Each end of a 350 kg indoor robot needs a skin that closes the base and carries lights and a safety edge. Heights are from the floor, the rest from the robot's centre.

The deck's top is at 355. Its end edge lies at 537.7 and its sides at 387.7; each corner is cut off from 479 along the side to 348.5 across the end. Lugs with M6 threads stand inside both sides, faces at 388, threads at 60 and 410 along, 316 high. Two lamps need 60.5 holes at ±283, 288 high, under 85 rims. A light strip shines through 400 × 26, centred 314 high. The safety edge's rail is 680 × 35, centred 227 high, with M5 screws at ±100 and ±300 and its lead at 240.

At 0.54 m/s, stopping within the edge's 55 mm means 930 N. Sixty a year.

One sheet can close the end, both corners and half of each side. It is 5052 aluminium, 2 mm thick, laser-cut and bent, then powder-coated.

Four upright bends follow the deck's cut corners, with 0.3 mm between the skin and the deck's end. The sides run back almost to the robot's middle, where a second skin meets them, and are held by 6.6 mm holes at the lugs.

Sides end 230 mm above the floor, but the end wall goes down to 206, because the safety edge's rail reaches to 209.5 and needs backing over its full height. There the sheet turns inward in a 35 mm lip, which stiffens the free lower edge against the push on the rail.

Openings for lamps, light strip, screws and lead are cut in the flat. The window's corners have a 6 mm radius.

CAD program (CadQuery, mm):

```python
"""Bumper."""

import math
import cadquery as cq

CLEAR = {3: 3.4, 4: 4.5, 5: 5.5, 6: 6.6, 8: 9, 10: 11, 12: 13.5}
DECK_Z = 355
BUMPER_X, BUMPER_Y, BUMPER_FLAT, BUMPER_CORNER, BUMPER_Z, BUMPER_T, BUMPER_LIP = 390, 540, 350, 60, 230, 2, 35
LUG_Y = (60, 410)
LUG_Z = 316
LAMPS = [(-283, 288), (283, 288)]
LAMP_HOLE = 60.5
BAR_Z = 314
BAR_L = 400
BAR_H = 26
EDGE_Z = 227
EDGE_LEAD_X = 240
EDGE_BOLTS = [(x, 0) for x in (-300, -100, 100, 300)]
BUMPER_FOOT = 206


def block(side, radius):
    """A solid between a side and its mirror image, its bends rounded."""
    return (
        cq.Workplane("XY", origin=(0, 0, BUMPER_Z))
        .polyline([(-x, y) for x, y in side[::-1]] + side)
        .close()
        .extrude(DECK_Z - BUMPER_Z)
        .edges("|Z and (not >Y)")
        .fillet(radius)
    )


side = [(BUMPER_FLAT, -BUMPER_Y), (BUMPER_X, BUMPER_CORNER - BUMPER_Y), (BUMPER_X, -1)]
bend = math.atan2(BUMPER_CORNER, BUMPER_X - BUMPER_FLAT)
inside = [
    (BUMPER_FLAT - BUMPER_T * math.tan(bend / 2), BUMPER_T - BUMPER_Y),
    (BUMPER_X - BUMPER_T, BUMPER_CORNER - BUMPER_Y + BUMPER_T * math.tan((math.pi / 2 - bend) / 2)),
    (BUMPER_X - BUMPER_T, -1),
]
part = block(side, 2 * BUMPER_T).cut(block(inside, BUMPER_T))

# the end wall, down behind the safety edge's rail, and the lip that stiffens it
end_wall = (
    cq.Workplane("YZ", origin=(6 - BUMPER_FLAT, 0, 0))
    .polyline([
        (-BUMPER_Y, DECK_Z),
        (-BUMPER_Y, BUMPER_FOOT),
        (BUMPER_LIP - BUMPER_Y, BUMPER_FOOT),
        (BUMPER_LIP - BUMPER_Y, BUMPER_FOOT + BUMPER_T),
        (BUMPER_T - BUMPER_Y, BUMPER_FOOT + BUMPER_T),
        (BUMPER_T - BUMPER_Y, DECK_Z),
    ])
    .close()
    .extrude(2 * (BUMPER_FLAT - 6))
    .edges("|X and <Y and <Z")
    .fillet(2 * BUMPER_T)
    .edges(cq.selectors.NearestToPointSelector((0, BUMPER_T - BUMPER_Y, BUMPER_FOOT + BUMPER_T)))
    .fillet(BUMPER_T)
)
part = part.union(end_wall)


def holes(d, points):
    """Round cutters through the end wall, at (x, z)."""
    return cq.Workplane("XZ", origin=(0, BUMPER_T - BUMPER_Y, 0)).pushPoints(points).circle(d / 2).extrude(BUMPER_T)


bar = (
    cq.Workplane("XZ", origin=(0, BUMPER_T - BUMPER_Y, BAR_Z))
    .rect(BAR_L, BAR_H)
    .extrude(BUMPER_T)
    .edges("|Y")
    .fillet(6)
)
lugs = (
    cq.Workplane("YZ")
    .pushPoints([(-y, LUG_Z) for y in LUG_Y])
    .circle(CLEAR[6] / 2)
    .extrude(BUMPER_X, both=True)
)
part = (
    part.cut(bar)
    .cut(holes(LAMP_HOLE, LAMPS))
    .cut(holes(6, [(EDGE_LEAD_X, EDGE_Z)]))
    .cut(holes(CLEAR[5], [(x, z + EDGE_Z) for x, z in EDGE_BOLTS]))
    .cut(lugs)
)

result = part
```
